Where a servo's lead leaves its case, tugs and bending must not reach the solder joints inside. Design the piece that protects it there.

The lead is three round wires of 1.4 mm side by side. The case wall is 1.2 mm thick, with a notch 6.2 mm wide and 3.4 high. The notch is open at the top until the housing's flat edge closes it during assembly. Datum: the notch's centre on the wall's outer face. A circuit board's end stands 2.8 mm inside. Outside, keep within 6 mm of the wall and 9 mm of width, since the servo is tipped through a chassis opening with this end first. The piece is threaded on the lead before the case is closed. Dry rooms, 0 to 40 °C, 200,000 a year.

Closing the case can do the gripping if the piece is soft and slightly too tall. I mould it in TPE with a neck 6.2 mm wide and 3.8 high. The 3.4 mm notch squeezes it by 0.4 mm, onto the lead in its 4.2 x 1.4 mm slot.

A flange of 7.6 x 4.4 mm on each side of the wall stops it from sliding in or out. The groove between them is 1.3 mm, so the wall enters with 0.1 mm to spare. The inner flange is 1.2 mm thick and ends 2.5 mm inside, 0.3 mm short of the board.

Outside, a body stands 5 mm proud, so that the wires bend beyond the wall's edge. It flares into the outer flange, and its end is rounded. The mould parts along the middle, and a side core forms the slot.

The model, in build123d:

```python
"""Grommet. Strain relief; the origin is the notch's centre on the wall's outer face, and the lead leaves toward -x."""

from build123d import *

WALL = 1.2
LEAD_IN = 0.3
END_PLAY = 0.1
WIRE_D = 1.4
GROMMET_W, GROMMET_H, GROMMET_L, GROMMET_R = 6.2, 3.4, 5, 0.5
FLANGE_W, FLANGE_H, FLANGE_T, FLARE_L = 7.6, 4.4, 1.2, 0.8
SQUEEZE = 0.4  # the grommet's neck is this much higher than its notch, and so grips the lead

groove = WALL + END_PLAY
with BuildPart() as grommet:
    with BuildSketch(Plane.YZ.offset(-GROMMET_L)):
        RectangleRounded(GROMMET_W, GROMMET_H, GROMMET_R)
    extrude(amount=GROMMET_L)
    fillet(grommet.edges().group_by(Axis.X)[0], LEAD_IN)
    with BuildSketch(Plane.YZ):
        Rectangle(GROMMET_W, GROMMET_H + SQUEEZE)
    extrude(amount=groove)
    with BuildSketch(Plane.YZ.offset(groove)):
        RectangleRounded(FLANGE_W, FLANGE_H, GROMMET_R)
    extrude(amount=FLANGE_T)

    # The body flares into the outer flange
    with BuildSketch(Plane.YZ.offset(-2 * FLARE_L)):
        RectangleRounded(GROMMET_W, GROMMET_H, GROMMET_R)
    with BuildSketch(Plane.YZ.offset(-FLARE_L), Plane.YZ):
        RectangleRounded(FLANGE_W, FLANGE_H, GROMMET_R)
    loft(ruled=True)
    with BuildSketch(Plane.YZ):
        SlotOverall(3 * WIRE_D, WIRE_D)
    extrude(amount=GROMMET_L, both=True, mode=Mode.SUBTRACT)

result = grommet.part
```
